- Turns pressurised water into the jet that drives a foam head on a washing drone.
- Inlet: a G1/4 male thread 14 mm long in front of a 16 mm collar, with a flat end that seals on a copper washer 11.2 × 5.2 × 1.5 mm.
- Outlet: screws into a plastic barrel with an M14 × 1.5 thread 22 mm deep. From the barrel's mouth, air holes begin at 23 mm; the jet must start before them, on the axis.
- Water: 8 l/min at 150 bar, and 200 bar at most.
- Recoil: 25 N at most.
- Detergent and hard water; the operator unscrews it with spanners for cleaning.
- It sits at the end of a long lance, so weight counts.
- 100 a year.

Everything here lies on one axis, so it is turned from 316 bar, which stands detergent and wear at the hole.

The orifice is 1.1 mm. At 150 bar and a flow coefficient of 0.8 it passes 7.9 l/min and pushes back with 23 N. At 200 bar it would push with 30 N, 5 N over the limit. A 1 mm hole would bring that down to 25 N, but pass only 6.5 l/min at 150 bar. So the hole is 1.1 mm, and the pump's designer is asked for a relief valve, set so that no more than 160 bar reaches the port while the jet runs, which makes 24 N. At the pump, the hose's loss comes on top, but never beyond 200 bar in all, because a blocked jet stops the flow and brings the pump's whole pressure to the port. The orifice is 3 mm long behind a conical entry, and its nose reaches 20 mm into the barrel, 3 mm short of the air holes.

The port is 15 mm deep. With the washer in, the port's mouth stays 0.5 mm clear of the collar behind the male thread, so the whole pull of the thread crushes the copper. At 200 bar the water can push on the washer's full face with 20 × 98.5 = 2 kN. The thinnest ring, 18 mm outside and 13.4 mm inside, has 113 mm² and sees 17 MPa from the water. It also carries the pull of the thread: to crush soft copper at about 100 MPa, over the 70 mm² that bear on the port's floor, takes 7 kN, or 62 MPa in the ring. Together that is at most 79 MPa, and 316 yields at about 200 MPa.

The 16 mm spanner flats lie past the port, over the 6 mm bore, where they do not thin that ring.

The model, in CadQuery:

```python
"""Jet holder. z = 0 is the port's mouth, and the barrel's mouth seats at z = 26."""

import cadquery as cq

DRILL_POINT = 0.3  # of the drill's diameter
G14 = 13.157
G14_L = 14
SEAL_T = 1.5
SEAL_RECESS_D = 11.6
SEAL_RECESS = 1
HOLDER_D, HOLDER_L, HOLDER_NOSE, HOLDER_THREAD, HOLDER_FLATS, HOLDER_WAY = 18, 26, 20, 14, 16, 6
ORIFICE = 1.1
PORT_CLEAR, PORT_RELIEF, PORT_RELIEF_D = 0.5, 2.5, 13.4  # a port's mouth stays clear of the collar, so that the whole pull of the thread crushes the washer
PORT_DEPTH = G14_L - PORT_CLEAR + SEAL_T
PORT_THREAD = PORT_DEPTH - SEAL_RECESS - PORT_RELIEF
HOLDER_OUT = [
    (HOLDER_D / 2 - 0.6, 0),
    (HOLDER_D / 2, 0.6),
    (HOLDER_D / 2, HOLDER_L),
    (5.9, HOLDER_L),
    (5.9, HOLDER_L + 3),
    (HOLDER_THREAD / 2, HOLDER_L + 3),
    (HOLDER_THREAD / 2, HOLDER_L + HOLDER_NOSE - 1),
    (HOLDER_THREAD / 2 - 1, HOLDER_L + HOLDER_NOSE),
]

ORIFICE_Z = HOLDER_L + HOLDER_NOSE - 3
HOLDER_IN = [
    (G14 / 2, 0),
    (G14 / 2, PORT_THREAD),
    (PORT_RELIEF_D / 2, PORT_THREAD),
    (PORT_RELIEF_D / 2, PORT_THREAD + PORT_RELIEF),
    (SEAL_RECESS_D / 2, PORT_THREAD + PORT_RELIEF),
    (SEAL_RECESS_D / 2, PORT_DEPTH),
    (HOLDER_WAY / 2, PORT_DEPTH),
    (HOLDER_WAY / 2, ORIFICE_Z - DRILL_POINT * (HOLDER_WAY - ORIFICE)),
    (ORIFICE / 2, ORIFICE_Z),
    (ORIFICE / 2, HOLDER_L + HOLDER_NOSE),
]

spanner_flats = (
    cq.Workplane("XY")
    .workplane(offset=HOLDER_L - 9)
    .pushPoints([(HOLDER_FLATS / 2 + 5, 0), (-HOLDER_FLATS / 2 - 5, 0)])
    .rect(10, 30)
    .extrude(9)
)

holder = (
    cq.Workplane("XZ")
    .polyline([*HOLDER_OUT, *reversed(HOLDER_IN)])
    .close()
    .revolve(360, (0, 0, 0), (0, 1, 0))
    .cut(spanner_flats)
)

result = holder
```
